This is the movable one of two smooth rollers that press dough into sheets; 50,000 a year. A 12 mm steel shaft runs through it and doesn't turn with it.

Its partner is 24 mm in diameter. The axes are 24.2 mm apart at the thinnest setting and 26.4 mm at the widest, and the gap there must be 0.2 and 2.4 mm. Side plates stand 142 mm apart. At one end a bush with a 1 mm flange lies between roller and plate; its body, 16.1 mm in diameter and 6 mm long, presses into the roller. At the other end a gear hub of 16.06 mm presses in 10 mm deep against a shoulder and brings 1.5 N m.

Dough spreads the rollers with 500 N along their length. A plastic scraper edge rubs on the surface. Food contact, dry brushing. The whole machine must stay light.

The partner and the axis spacing settle the diameter at 24 mm. The length is 140.5 mm, which leaves 0.5 mm of end play in all beside the bush flange.

Aluminium 6061-T6 keeps the mass to about 103 g, where steel would weigh about 300 g. Anodising gives a hard surface for the dough and the scraper edge. I turn the roller from tube, so the 15 mm bore needs no deep drilling and clears the shaft by 1.5 mm all round.

Stiffness matters more than strength. With 500 N spread over 140 mm, the 24/15 mm section bends by 5 × 500 × 140³ / (384 × 69,000 × 13,800) = 0.02 mm, a tenth of the smallest gap.

Each end has the same seat, 16 mm in diameter and 10 mm deep. The step down to the bore is the shoulder that stops the gear hub. Chamfers of 0.3 mm lead both press fits in.

The part in CadQuery (millimetres):

```python
"""Adjustable roller."""

import cadquery as cq

INSIDE = 71
PLATE_T = 1.2
OUTSIDE = INSIDE + PLATE_T
FLOAT = 0.3
ROLLER_D, ROLLER_BORE, SEAT_D = 24, 15, 16
FLANGE_T = 1
ROLLER_X = -INSIDE + FLANGE_T + 0.2
ROLLER_L = INSIDE - FLOAT - ROLLER_X
GEAR_X = OUTSIDE + 0.5
HUB_L = 12
SEAT_L = INSIDE - FLOAT - (GEAR_X - HUB_L)  # the hub is pressed home

result = (
    cq.Workplane("XY")
    .circle(ROLLER_D / 2)
    .circle(ROLLER_BORE / 2)
    .extrude(ROLLER_L)
    .faces(">Z").workplane().hole(SEAT_D, SEAT_L)
    .faces("<Z").workplane().hole(SEAT_D, SEAT_L)
    .faces("<Z or >Z").edges().chamfer(0.3)
)
```
